A robot's camera head turns with the case of a small servo that points downward. Two halves grip the case; this is the left one, 5,000 a year. Datum: pan axis on the deck; x forward, y left, z up.

- Servo case: x -16.3 to 5.9, y ±5.9; some are up to 23 mm long. Its lugs' upper faces are at z 22. Stall torque 0.18 N m.
- Right half: joint face at y -0.25. At x -19.1 and 11.4 it has bores 2.08 mm wide and 4.15 mm deep at z 24.2, and 1.7 mm screw pilots at z 27.3.
- Camera cradle: tilts about x 20.5, z 45, on an ear with a 4.25 mm hole between y 15.7 and 17.5. Load there: 4.2 N.
- Moving parts fill the space inboard of y 12.8 above z 38 and, ahead of x 10, above z 31. Stay below z 50.8 and, ahead of x 17, within 6 mm of the tilt axis.

Gripping a servo of uncertain length decides the lower part. The seat is 23.2 mm long with four crush ribs that just touch a 22.2 mm case and flatten on a 23 mm one. It is 0.02 mm shallower than half the case, and the joint face stands at y 0.25, so the screws squeeze the servo before the halves meet.

The 9 mm band rests on the lugs. Two 2 mm dowels, 4.5 mm long, locate the right half and bottom after 0.15 mm of further squeeze, which spares the case. Two holes, 2.2 mm wide at their outer ends, pass the screws.

Above, a 2 mm side plate runs from y 13.4 to 15.4, leaving 0.6 mm to the moving parts and 0.3 mm to the ear. Its 4 mm pin ends 0.3 mm beyond the ear. With 4.2 N at 1.2 mm it bends at 0.8 MPa.

ABS is strong enough at these loads. Moulding makes plate, band, ribs, dowels and pin in one piece, parted at the plate's inner face.

CAD program (CadQuery, mm):

```python
"""Left yoke."""

import math
import cadquery as cq

DRAFT = 0.6  # of the mouldings, degrees
SLOPE = math.tan(math.radians(DRAFT))
M2_CLEAR = 2.2
LEAD_IN = 0.4

SERVO_L, SERVO_W, SERVO_H = 22.2, 11.8, 31
LUG_Z = 16
SERVO_MID = (SERVO_W - SERVO_L) / 2
HORN_WEB = 1.6
FOOT_FLOOR = 5.4
PAN_SERVO_Z = FOOT_FLOOR + HORN_WEB + SERVO_H
TILT_X = 20.5
TILT_Z = 45
BAND_REAR, BAND_FRONT, BAND_H, BAND_WALL, BAND_GAP = -21.5, 14, 9, 1.7, 0.5
BAND_Z = PAN_SERVO_Z - LUG_Z
BAND_TOP = BAND_Z + BAND_H
BAND_STEP, BAND_BEVEL = 1.5, (2.2, 1.6)  # the band is set in under the side plates, and bevelled along its rear edge
YOKE_LEFT = 15.4
YOKE_T = 2
ARM_R, ARM_KNEE_X, ARM_BLEND = 4.8, 5, 2
YOKE_WINDOW = [(-7, 31.6), (9.5, 31.6), (9.5, 41), (3.5, 41)]
YOKE_SCREWS, YOKE_DOWELS = [[(x, BAND_Z + z) for x in (-19.1, 11.4)] for z in (5.3, 2.2)]
DOWEL_D = 2
DOWEL_L = 4.5
YOKE_SQUEEZE = 0.02
SEAT_L, SEAT_RIB_W = 23.2, 0.9  # takes SG90 cases from 22.2 to 23 long between crush ribs
PIVOT_D = 4
PLATE_W = 35


def across(y):
    """A workplane at that y, with x and z as its axes; its normal is -y."""
    return cq.Workplane("XZ", origin=(0, y, 0))


def yoke_side(y):
    """A yoke's side plate, from that y outward."""
    top, under, low = TILT_Z + ARM_R, TILT_Z - ARM_R, BAND_TOP - BAND_WALL
    window = across(y).polyline(YOKE_WINDOW).close().extrude(-YOKE_T).edges("|Y").fillet(0.8)
    return (
        across(y)
        .polyline([(TILT_X, top), (ARM_KNEE_X, top), (BAND_REAR, BAND_TOP), (BAND_REAR, low),
                   (BAND_FRONT, low), (BAND_FRONT, under), (TILT_X, under)])
        .threePointArc((TILT_X + ARM_R, TILT_Z), (TILT_X, top))
        .close()
        .extrude(-YOKE_T)
        .edges(cq.selectors.NearestToPointSelector((BAND_FRONT, y + YOKE_T / 2, under)))
        .fillet(ARM_BLEND)
        .edges(cq.selectors.NearestToPointSelector((ARM_KNEE_X, y + YOKE_T / 2, top)))
        .fillet(3)
        .cut(window)
    )


def band_outline():
    return (
        cq.Sketch()
        .polygon([(BAND_REAR, BAND_Z), (BAND_FRONT, BAND_Z), (BAND_FRONT, BAND_TOP), (BAND_REAR + BAND_BEVEL[0], BAND_TOP),
                  (BAND_REAR, BAND_TOP - BAND_BEVEL[1]), (BAND_REAR, BAND_Z)])
        .vertices("<Y")
        .fillet(1.5)
        .reset()
    )


def drafted_pocket(y, x, z, length, height, depth):
    """A rectangular core that widens toward -y."""
    spread = 2 * depth * SLOPE
    return (
        across(y)
        .center(x, z)
        .rect(length, height)
        .workplane(offset=depth)
        .rect(length + spread, height + spread)
        .loft(ruled=True, combine=False)
    )


def yoke_half(width):
    """A side plate, and half of the band that clamps the pan servo."""
    inner, middle = width - YOKE_T, BAND_Z + BAND_H / 2
    band = across(inner).placeSketch(band_outline()).extrude(inner - BAND_GAP / 2, taper=DRAFT)
    step = across(inner).placeSketch(band_outline()).extrude(BAND_STEP - YOKE_T)
    # cored out between the two screw blocks
    core = drafted_pocket(
        width - BAND_STEP - BAND_WALL,
        (YOKE_SCREWS[0][0] + YOKE_SCREWS[1][0]) / 2,
        middle,
        YOKE_SCREWS[1][0] - YOKE_SCREWS[0][0] - 5.2,
        BAND_H - 2 * BAND_WALL,
        inner,
    )
    # the servo's seat
    seat = drafted_pocket(SERVO_W / 2 - YOKE_SQUEEZE, SERVO_MID, middle, SEAT_L, BAND_H + 2, SERVO_W / 2)
    return yoke_side(inner).union(band).union(step).cut(core).cut(seat)


def seat_rib():
    """A crush rib along z that stands out toward -x, with a ramp at its upper end."""
    height, length = (SEAT_L - SERVO_L) / 2 + YOKE_SQUEEZE, SERVO_W / 2 - BAND_GAP
    ramp = (
        cq.Workplane("XZ")
        .polyline([(-height - 0.1, length - 2), (0.2, length), (-height - 0.1, length)])
        .close()
        .extrude(SEAT_RIB_W, both=True)
    )
    return (
        cq.Workplane("XY")
        .polyline([(0.2, -SEAT_RIB_W / 2), (0.2, SEAT_RIB_W / 2), (-height, 0.15), (-height, -0.15)])
        .close()
        .extrude(length)
        .cut(ramp)
    )


rib = seat_rib()

# the cradle's pivot
pivot = (
    across(YOKE_LEFT)
    .center(TILT_X, TILT_Z)
    .circle(PIVOT_D / 2)
    .extrude(-(PLATE_W / 2 - YOKE_LEFT + 0.3))
    .faces(">Y")
    .edges()
    .chamfer(0.3)
)
dowels = (
    across(BAND_GAP / 2)
    .pushPoints(YOKE_DOWELS)
    .circle(DOWEL_D / 2)
    .extrude(DOWEL_L)
    .faces("<Y")
    .edges()
    .chamfer(LEAD_IN)
)
yoke = yoke_half(YOKE_LEFT).union(pivot).union(dowels)

for side in (-1, 1):
    for end in (-1, 1):
        place = cq.Plane(
            origin=(SERVO_MID + side * SEAT_L / 2, SERVO_W / 2, BAND_Z + BAND_H / 2 + end * (BAND_H - BAND_WALL) / 2),
            xDir=(side, 0, 0),
            normal=(0, -1, 0),
        )
        yoke = yoke.union(cq.Workplane(obj=rib.val().moved(cq.Location(place))))

for x, z in YOKE_SCREWS:
    screw = cq.Solid.makeCone(
        M2_CLEAR / 2,
        M2_CLEAR / 2 + YOKE_LEFT * SLOPE,
        YOKE_LEFT,
        pnt=cq.Vector(x, YOKE_LEFT - BAND_STEP, z),
        dir=cq.Vector(0, -1, 0),
    )
    yoke = yoke.cut(cq.Workplane(obj=screw))

result = yoke
```
